Background: a 9 V block sits in a stretchy loop across the underside of a glove's wrist. The loop grips its middle, but the block could still creep out endways and drag its snap connector along.

- Block: 46.4 to 48.5 mm long over its studs, which stand 2.1 mm out of one end. The snap connector covers them and reaches 4 mm out from that end, so it adds 1.9 mm.
- The loop is 24 mm wide and 21 mm deep over its outside, and is sewn to the wrist band across its full width.
- The ends of the block must be held against shaking at 5 g. The block weighs 45 g.
- The connector should be kept from working loose.
- The wearer must be able to bare one end by hand, change the block and cover it again.
- The part is sewn to the wrist band and to the loop. Ten a year.

Block and connector together are 48.3 to 50.4 mm long. A strap of elastic fabric that every block stretches bears on both ends and needs no buckle. In 49 mm of room the shortest block would lie with 0.7 mm of slack, so the room is 45 mm long, which the blocks stretch by 3.3 to 5.4 mm. The wearer pulls it aside to change the block. It has to resist 0.045 x 49 = 2.2 N at most.

It is 15 mm wide, enough to press on the middle of the connector, and 1.5 mm thick, since it is stretched by hand. It runs down one end of the block, along under the loop and up the other end. The room is 19.5 mm deep, so that the strap touches the underside of the loop while its turned-in ends reach the wrist band beside the loop.

Those ends stop 24 mm apart, which leaves the loop its own place on the band. The strip is cut to length and folded.

CAD program (build123d, mm):

```python
"""Battery strap."""

from build123d import *

LOOP_WIDTH = 24
LOOP_THICK = 3
LOOP_ROOM = (24, 15)
STRAP_WIDTH, STRAP_THICK, STRAP_R = 15, 1.5, 1.5
STRAP_ROOM = (45, LOOP_ROOM[1] + 2 * LOOP_THICK - STRAP_THICK)  # unstretched; block and connector are 48.3 to 50.4 long
room = STRAP_ROOM
width = STRAP_WIDTH
thick = STRAP_THICK
radius = STRAP_R
gap = LOOP_WIDTH

with BuildPart() as part:
    with BuildSketch(Plane.YZ):
        RectangleRounded(*(size + 2 * thick for size in room), radius + thick)
        RectangleRounded(*room, radius, mode=Mode.SUBTRACT)
        Rectangle(gap, room[1], align=(Align.CENTER, Align.MIN), mode=Mode.SUBTRACT)
    extrude(amount=width / 2, both=True)

result = part.part
```
